The turret cover of a firefighting robot is a strip of 2 mm aluminium folded over front, roof and back, and both its open sides have to be closed. From the lower rear corner, the strip's outer face runs through these points (forward, up): 0, 127; 111, 211; 196, 211; 351, 70; and 351, 0. Its bends have an outside radius of 4. Each side also carries a camera pod of 0.9 kg on two tubes of 30 mm diameter, which pass through at 120 and 300 forward, 54 up. The pod's middle hangs about 55 outside. Rubble shakes it with up to 5 g, so 45 N. The cover meets spray and heat. We build 120 sides a year.

The side is a flat plate with the strip's own outline, laid against its edges and welded along them. Its upper corners have the same 4 mm radius as the bends, so the seam runs on without a step.

I use 5052-H32, which welds well and resists water without depending on heat treatment. The plate is 3 thick, where the strip is 2, because both pod tubes hang from it: 45 N at 55 is only 2.5 N m, but it comes with every jolt.

The two holes are 30.25, so the tubes slide in with little play. In a plate only 3 thick, that play still lets a tube lean by 3.6 degrees, so a jig has to hold both tubes square for welding. A laser cuts outline and holes in one go. The plate needs no bending, and for 120 a year no tool.

The model, in OpenSCAD:

```openscad
// Shroud side. Forward is -X and up is +Y; the lower rear corner lies at (-60, 423).

$fn = 96;

TURRET_T = 2;
TURRET_SIDE_T = 3;
TURRET_FOOT_Z = 423;
TURRET = [[-60, TURRET_FOOT_Z], [-60, 550], [-171, 634], [-256, 634], [-411, 493], [-411, TURRET_FOOT_Z]];
POD_Z = 477;
POD_BOSS_YS = [-360, -180];
POD_BOSS_D = 30;
eps = 1;

// The turret's side, rounded at all corners but the two at its foot.
module outline(r) {
    drop = [0, 2 * r];
    difference() {
        offset(r) offset(delta = -r)
            polygon(concat(TURRET, [TURRET[5] - drop, TURRET[0] - drop]));
        translate(TURRET[5] - [eps, 3 * r])
            square([TURRET[0][0] - TURRET[5][0] + 2 * eps, 3 * r]);
    }
}

module through(d, spots) {
    for (s = spots)
        translate([s[0], s[1], -eps])
            cylinder(d = d, h = TURRET_SIDE_T + 2 * eps);
}

difference() {
    linear_extrude(TURRET_SIDE_T) outline(2 * TURRET_T);
    through(POD_BOSS_D + 0.25, [for (y = POD_BOSS_YS) [y, POD_Z]]);
}
```
